Under each side rotor of a spraying drone hangs an inverted Y with a nozzle at each foot. It is built as two halves that meet at y = 0; this is the half at -y. Datum: rotor axis, z = 0 at the arm's axis.

- Fork above: 22 mm wide inside, its web's underside at z = -29; M4 swivel bolt along y at z = -46. The hanger must swing 20° each way and stop on the web.
- Nozzles at x = -186 and 102: hexagon stems, 11 mm across flats, from z = -288 to -257. They may not turn.
- Other half: three 2.9 mm tapping screws, at (x, z) = (0, -233), (-164, -264.7), (80, -261.2).
- A hose tee bears at y = -13, z = -200, by one such screw; on some hangers it sits on the other half.
- Nozzles: 46 g each. Knocks from crops; pesticide.
- 2,000 a year.

A forked, hollow shape at 2,000 a year is moulded. PA6 with 30% glass is stiff enough for the 186 mm branch and tough against knocks. Splitting the hanger at y = 0 leaves two open half shells that need no side cores.

Walls are 2.2 mm. The stem is 22 mm across and the branches taper from 24 to 17 mm, as the bending falls toward the nozzles. A web, 2 mm thick in this half, blends stem and branches with 36 mm radii where a knock bends them most.

The head is 22 mm wide with its top at z = -31.9, so that its corners meet the fork's web at 20°. Each foot holds half of an 11 mm hexagon; when the halves close, the nozzle can't turn.

Posts of 9 mm stand behind every screw, with 2.4 mm pilot holes for the 2.9 mm threads. The swivel hole is 4.2 mm. A pad at y = -13 takes the tee, and stays unused where the tee sits on the other side.

The model, in CadQuery:

```python
"""Hanger shell."""

import math
import cadquery as cq

DRAFT = 1
RAIL_Z = -26
FORK_WALL = 3
SWIVEL_Z, SWIVEL = -46, 20
HEAD_W, HEAD_T, HEAD_FOOT = 22, 22, -66
HEAD_TOP = SWIVEL_Z + (RAIL_Z - FORK_WALL - SWIVEL_Z - HEAD_W / 2 * math.sin(math.radians(SWIVEL))) / math.cos(math.radians(SWIVEL))  # its corners stop the swing
STEM_D, CUFF_D, CUFF_Z, NODE_Z, NODE_D, HANGER_WALL = 22, 28, (-92, -63), -233, 32, 2.2
BRANCH_D, NOZZLE_X, BRANCH_END_Z = (24, 17), (-186, 102), -269
BOSS_D, BOSS_Z, NOZZLE_STEM = 19, (-288, -257), 11
GUSSET_R, GUSSET_T = 36, 2  # in each half
TEE_SCREW_Z = -200
TEE_PAD = 13

SHELL_SCREWS = [(0, NODE_Z), *((x - math.copysign(22, x), NODE_Z + (BRANCH_END_Z - NODE_Z) * (1 - 22 / abs(x))) for x in NOZZLE_X)]


def hanger_body(wall=0):
    """The inverted Y, or with a wall the room in it."""
    stem, cuff = STEM_D / 2 - wall, CUFF_D / 2 - wall
    body = (
        cq.Workplane("XZ")
        .polyline([(0, NODE_Z), (stem, NODE_Z), (stem, CUFF_Z[0] - 4), (cuff, CUFF_Z[0]), (cuff, CUFF_Z[1] - 2 - wall), (0, CUFF_Z[1] - wall)])
        .close()
        .revolve(360, (0, 0, 0), (0, 1, 0))
    )
    head = (
        cq.Workplane("XZ")
        .center(0, (HEAD_FOOT + HEAD_TOP) / 2)
        .rect(HEAD_W - 2 * wall, HEAD_TOP - HEAD_FOOT - 2 * wall)
        .extrude(HEAD_T / 2 - wall, both=True, taper=DRAFT)
    )
    node = cq.Workplane("XY", origin=(0, 0, NODE_Z)).sphere(NODE_D / 2 - wall)
    body = body.union(head).union(node)
    for x in NOZZLE_X:
        run = cq.Vector(x, 0, BRANCH_END_Z - NODE_Z)
        length = run.Length - (BOSS_D / 2 if wall else 0)
        branch = cq.Solid.makeCone(BRANCH_D[0] / 2 - wall, BRANCH_D[1] / 2 - wall, length, cq.Vector(0, 0, NODE_Z), run)
        boss = (
            cq.Workplane("XZ")
            .polyline([(x, BOSS_Z[0] + wall), (x + BOSS_D / 2 - wall, BOSS_Z[0] + wall + 0.8), (x + BOSS_D / 2 - wall, BOSS_Z[1] - wall - 0.8), (x, BOSS_Z[1] - wall)])
            .close()
            .revolve(360, (x, 0, 0), (x, 1, 0))
        )
        body = body.union(cq.Workplane(obj=branch)).union(boss)
    return body


def nozzle_seats():
    return (
        cq.Workplane("XY", origin=(0, 0, BOSS_Z[0] - 1))
        .pushPoints([(x, 0) for x in NOZZLE_X])
        .polygon(6, NOZZLE_STEM / math.cos(math.pi / 6))
        .extrude(BOSS_Z[1] - BOSS_Z[0] + 2)
    )


def hanger_gussets():
    """A web that blends the stem into both branches."""
    reach, half = GUSSET_R + STEM_D, STEM_D / 2 - 1
    left, right = ([(math.copysign(u, x), NODE_Z + half - (NODE_Z - BRANCH_END_Z) * u / abs(x) - u / reach) for u in (reach, half)] for x in NOZZLE_X)
    return (
        cq.Workplane("XZ")
        .polyline([*right, (half, NODE_Z + reach), (-half, NODE_Z + reach), *left[::-1], (0, NODE_Z)])
        .close()
        .extrude(GUSSET_T)
        .edges("|Y")
        .edges(cq.selectors.BoxSelector((-half - 1, -GUSSET_T - 1, NODE_Z + 1), (half + 1, 1, NODE_Z + half + 1)))
        .fillet(GUSSET_R)
    )


def screw_holes(d, places, depth):
    return cq.Workplane("XZ").pushPoints(places).circle(d / 2).extrude(depth)


def hanger_half():
    """The half shell on the -y side, with its posts. The halves close round the nozzles' hexagon stems."""
    posts = (
        cq.Workplane("XZ", origin=(0, 0.5, 0))
        .pushPoints([*SHELL_SCREWS, (0, SWIVEL_Z), (0, TEE_SCREW_Z)])
        .circle(9 / 2)
        .extrude(NODE_D / 2, taper=-DRAFT)
    )
    room = hanger_body(HANGER_WALL).cut(posts)
    tee_pad = cq.Workplane("XZ", origin=(0, -9, TEE_SCREW_Z)).circle(9 / 2).extrude(TEE_PAD - 9, taper=3)
    side = cq.Workplane("XZ").rect(1000, 1000).extrude(2 * NODE_D)
    return (
        hanger_body()
        .union(hanger_gussets())
        .union(tee_pad)
        .cut(room)
        .cut(nozzle_seats())
        .intersect(side)
        .cut(screw_holes(4.2, [(0, SWIVEL_Z)], HEAD_T))
        .cut(screw_holes(2.4, [(0, TEE_SCREW_Z)], TEE_PAD))
    )


shell = (
    hanger_half()
    .cut(screw_holes(2.4, SHELL_SCREWS[1:], 7))
    .cut(screw_holes(2.4, SHELL_SCREWS[:1], NODE_D / 2 - 3))
)

result = shell
```
